- One of two uprights, 66 mm apart, that hold a drone's emergency pull plug above the roof.
- Datum: the rod's foot.
- Foot socket: 8.19 mm bore, 26 mm deep, with an M3 cross bolt at 12 mm.
- A bridge with the same bore sits from 120 to 133 mm, with an M3 cross bolt at 126.5 mm, parallel to the first.
- A marker cap closes over one rod from 145 mm and takes up to 9 mm of it.
- Someone pulls the plug with about 20 N at 151 mm, perhaps sideways. The two rods share it.
- Four a year; dry outdoor use.

The sideways pull sets the section. Each rod takes 10 N at 125 mm above its socket, or 1.25 N m. Drawn tube of 7.938 mm with a 0.9 mm wall has a section modulus of 31.5 mm³, so it sees 40 MPa against 276 MPa yield in 6061-T6. It also slides into the 8.19 mm bores without machining.

The tube is sawn to 154 mm, which fills the marker cap's socket. Both rods are the same length, although only one wears the cap, so either fits either side.

Two 3.2 mm holes go through at 12 and 126.5 mm. They are drilled in a jig, because the bolts are parallel and a twist between the holes would stop the bridge's bolt going through. Black anodising finishes the rod.

The part in CadQuery (millimetres):

```python
"""Mast rod."""

import cadquery as cq

rod_d = 7.938
rod_wall = 0.9
rod_foot = 260
rod_top = 414
base_bolt_z = 272
bridge_z = 380
bridge_size = (15, 82, 13)

bridge_bolt_z = bridge_z + bridge_size[2] / 2


def tube(d, wall, start, end, cross_holes=()):
    """A sawn tube along x. Each cross hole is (x, diameter), drilled along z."""
    part = (
        cq.Workplane("YZ")
        .workplane(offset=start)
        .circle(d / 2)
        .circle(d / 2 - wall)
        .extrude(end - start)
    )
    for x, size in cross_holes:
        part = part.cut(cq.Workplane("XY").center(x, 0).circle(size / 2).extrude(d, both=True))
    return part


mast_rod = (rod_d, rod_wall, 0, rod_top - rod_foot, [(z - rod_foot, 3.2) for z in (base_bolt_z, bridge_bolt_z)])

result = tube(*mast_rod)
```
